A spraying drone carries its tanks on two horizontal rails, and this part joins a rail to a landing leg. Take the leg's axis at rail height as the datum, with x along the skids, y across and z up. The leg is a 30 x 2 mm aluminium tube that leans 21 degrees from upright, toward -y as it rises. The rail is a 25 mm tube along y, with its axis at x = +50 and z = 0. Each joint carries about 200 N down from the rail, and more on landing. It must keep both tubes from sliding or turning, in rain and farm chemicals. The shop makes 100 a year.

The two tubes pass 50 mm apart and at an odd angle, so I mill one block of 6061 with a bore for each. Round the leg it is 38 mm square and 40 mm long, turned 21 degrees to follow the tube. Round the rail it is 30 mm long and 32 mm high. The bores are 30.2 and 25.2 mm, so the tubes slide in, and each has a lead-in at one end.

A single 5.5 mm hole along x runs through the block and both bores, for one M5 bolt that pins leg and rail together. Both tubes bend in the upright plane across the aircraft. Holes in their x sides therefore lie where the stress of that bending is near zero. The load acts 50 mm from the leg and makes 200 x 0.05 = 10 N m, which the 22 mm of metal between the bores carries easily. This moment also bends the leg along x, and there its holes lie where the stress is highest. The drilled tube has a section modulus of about 870 mm3, so that is 10 000 / 870 = 11.5 MPa, which leaves ample room for landing.

CAD program (build123d, mm):

```python
"""Left rail clamp."""

from build123d import *

CLEAR = {3: 3.4, 4: 4.5, 5: 5.5, 6: 6.6, 8: 9}
LEAD_IN = 0.5
LEG_X = 170
SPLAY = 21
LEG_SEAT = 30.2
RAIL_X = 120
RAIL_SEAT = 25.2
CROSS_LEG_W, CROSS_LEG_L, CROSS_RAIL_W, CROSS_RAIL_L, CROSS_ROUND = 38, 40, 32, 30, 4


def bar(a, b, d):
    return Solid.make_cylinder(d / 2, (Vector(b) - Vector(a)).length, Plane(a, z_dir=Vector(b) - Vector(a)))


def hole(a, b, d):
    add(bar(a, b, d), mode=Mode.SUBTRACT)


def lead_in(mouth, way, d):
    add(Solid.make_cone(d / 2 + LEAD_IN, d / 2 - 0.5, LEAD_IN + 0.5, Plane(mouth, z_dir=way)), mode=Mode.SUBTRACT)


CLAMP_HEAD, CLAMP_NUT = CROSS_LEG_W / 2, LEG_X - RAIL_X + CROSS_RAIL_W / 2  # the seats of the M5 bolt's head and nut, from the leg's axis
hand = -1

leg, x = Plane(Rot(SPLAY, 0, 0)), -hand * (LEG_X - RAIL_X)
with BuildPart() as clamp:
    with BuildSketch(Plane.YZ):
        RectangleRounded(CROSS_LEG_W, CROSS_LEG_L, CROSS_ROUND, rotation=SPLAY)
    extrude(amount=CLAMP_HEAD, both=True)
    with BuildSketch(Plane.YZ):
        RectangleRounded(CROSS_RAIL_L, CROSS_RAIL_W, CROSS_ROUND)
    extrude(amount=-hand * CLAMP_NUT)
    hole(leg.z_dir * -CROSS_LEG_L, leg.z_dir * CROSS_LEG_L, LEG_SEAT)
    hole((x, -CROSS_RAIL_L, 0), (x, CROSS_RAIL_L, 0), RAIL_SEAT)
    hole((hand * CLAMP_HEAD, 0, 0), (-hand * CLAMP_NUT, 0, 0), CLEAR[5])
    lead_in(leg.z_dir * CROSS_LEG_L / 2, -leg.z_dir, LEG_SEAT)
    lead_in((x, -CROSS_RAIL_L / 2, 0), (0, 1, 0), RAIL_SEAT)

result = clamp.part
```
